This is the lower of two centre plates in a folding quadcopter frame. It ties arms and landing gear together and shares out the battery's current. Datum: plate centre, x to the right, y to the tail.

- Arm pivots: 3.5 mm steel barrels at (±16.6, ±41.6), each with a 10 mm steel disc spring against the underside.
- Arm clips: 2.2 mm screws at (±53.0, ±47.5) and (±47.5, ±54.7).
- Aluminium landing brackets below, six M2.5 steel screws a side, some with 6 mm washers on top: (±30, ±9), (±37.3, ±33.5) and (±24.1, ±37.9).
- Hard landing: 180 N upward on each skid, at x = ±67.5.
- Electrical: 11.1 V, battery lead soldered on at the tail, four speed controllers of 10 A each, no separate loom.
- Outdoor use, damp grass.
- 2,000 a year.

The plate has to be both structure and circuit, so it is 1.6 mm FR4 from a board house, with heavy copper poured on both faces. Aluminium or carbon sheet would conduct everywhere and need a second board.

Steel screws and barrels pass through both faces and the aluminium brackets lie against the lower one. Copper poured right up to them would let them bridge the two poles and short the battery; solder mask under a tightened washer is no safe insulation. So the board's artwork stops the copper on each face 1 mm clear of every round hole, and of every washer, screw head, disc spring and bracket that bears on that face, and these holes are left unplated. That makes bare circles of 12 mm at the pivots, 8 mm at the washers, 6.5 mm at the cap screws at (±24.1, ±37.9) and 6.2 mm at the clip screws; below, each bracket lies on a bare patch 1 mm larger all round. The pivots have the same 12 mm on the upper face, where the plastic arm blocks turn and would wear the mask off copper. Between the pivots 2 × 16.6 − 12 = 21 mm of copper is left on each face, under 2 A per mm of width for all 40 A, which heavy copper carries.

The outline follows the holes. Four lobes reach out to the clip screws, and the sides draw in between them. Nose and tail run past the pivots, which leaves room at the tail for the battery's solder pads.

Pivot holes are 3.6 mm for the 3.5 mm barrels, so the arms have little play. M2.5 screws get 2.7 mm and the clip screws 2.5 mm.

The landing load sets the stress. With six screws a side to spread it, I estimate about 135 MPa, under half of what the laminate bears; this is to be tested. Four corner windows and one at the nose take out weight. Three 3 mm holes lie on the centre line.

The part in build123d (millimetres):

```python
"""Lower plate. The power distribution board."""

import math
from build123d import *

WHEELBASE = 350
ARM_ANGLE = 37.5  # an open arm, from the x axis
ARM_LENGTH = 135  # pivot to motor
MOTOR_XY = WHEELBASE / 2 * math.cos(math.radians(45))
ARM_COS, ARM_SIN = math.cos(math.radians(ARM_ANGLE)), math.sin(math.radians(ARM_ANGLE))
PIVOT_X, PIVOT_Y = MOTOR_XY - ARM_LENGTH * ARM_COS, MOTOR_XY - ARM_LENGTH * ARM_SIN
CORNERS = [(1, -1), (-1, -1), (1, 1), (-1, 1)]
PLATE_T = 1.6  # the copper is in the board's artwork, 1 mm clear of round holes and of metal that bears on its face
SCREW_HOLE = 2.7
CLIP_SCREW_HOLE = 2.5
BARREL_HOLE = 3.6
TRAY_POST_AT = (37.3, 33.5)
STOP_R = 8.3
STOP_ANGLE = -64
CLIP_U = 32.5
CLIP_SCREWS_V = (-17.4, -8.4)
LOBE_U, LOBE_BACK, LOBE_TIP = 37.5, -22.5, 10
SIDE_FRONT, SIDE_WAIST = (48.5, -23, 10), (44.7, 33, 9)
LOWER_NOSE, LOWER_TAIL = (24, -66, 12), (17, 61, 12)
CORNER_WINDOW, CORNER_WINDOW_R = [(27.3, 48), (34, 51.8), (38.3, 43.8)], 2.5
NOSE_WINDOW, NOSE_WINDOW_R = [(8.5, -56), (3.5, -50.5)], 2.3
LOWER_HOLE_YS, LOWER_HOLE_D = (-62.5, -33, 33), 3
BRACKET_SCREW_AT = (30, 9)  # a driver reaches them through the upper plate's side windows


def on_arm(u, v, sx=1, sy=1):
    """Plan place of a point on an open arm."""
    return sx * (PIVOT_X + u * ARM_COS - v * ARM_SIN), sy * (PIVOT_Y + u * ARM_SIN + v * ARM_COS)


def flipped(points, sx=1, sy=1):
    return [(sx * x, sy * y, *rest) for x, y, *rest in points]


def four(x, y):
    return [(sx * x, sy * y) for sx, sy in CORNERS]


def with_left(half):
    """A right half, closed by its mirror image."""
    return half + [p for p in flipped(half, sx=-1)[::-1] if p[0]]


def rounded(corners):
    """A polygon from corners (x, y, radius)."""
    with BuildSketch() as sketch:
        Polygon(*[c[:2] for c in corners], align=None)
        for x, y, radius in corners:
            if radius:
                fillet(sketch.vertices().sort_by_distance((x, y, 0))[0], radius)
    return upward(sketch.sketch)


def window(centres, radius):
    """What a cutter of that radius leaves when it runs round the centres."""
    with BuildSketch() as sketch:
        Polygon(*centres, align=None)
        offset(amount=radius)
    return upward(sketch.sketch)


def upward(sketch):
    face = sketch.face()
    return face if face.normal_at().Z > 0 else -face


def centre_outline(nose, tail):
    lobe = [(*on_arm(LOBE_U, LOBE_BACK), 3), (*on_arm(LOBE_U, LOBE_TIP), 5)]
    return with_left([nose, *flipped(lobe, sy=-1)[::-1], SIDE_FRONT, SIDE_WAIST, *lobe, tail])


def polar(radius, angle):
    return radius * math.cos(math.radians(angle)), radius * math.sin(math.radians(angle))


CLIP_HOLES = [on_arm(CLIP_U, v, *corner) for corner in CORNERS for v in CLIP_SCREWS_V]
STOP_AT = on_arm(*polar(STOP_R, STOP_ANGLE))

with BuildPart() as plate:
    with BuildSketch():
        add(rounded(centre_outline(LOWER_NOSE, LOWER_TAIL)))
        add(window(with_left(NOSE_WINDOW), NOSE_WINDOW_R), mode=Mode.SUBTRACT)
        for sx, sy in CORNERS:
            add(window(flipped(CORNER_WINDOW, sx, sy), CORNER_WINDOW_R), mode=Mode.SUBTRACT)
    extrude(amount=PLATE_T)
    with Locations(*four(PIVOT_X, PIVOT_Y)):
        Hole(BARREL_HOLE / 2)
    with Locations(*four(*TRAY_POST_AT), *four(*BRACKET_SCREW_AT), *four(*STOP_AT)):
        Hole(SCREW_HOLE / 2)
    with Locations(*CLIP_HOLES):
        Hole(CLIP_SCREW_HOLE / 2)
    with Locations(*[(0, y) for y in LOWER_HOLE_YS]):
        Hole(LOWER_HOLE_D / 2)

result = plate.part
```
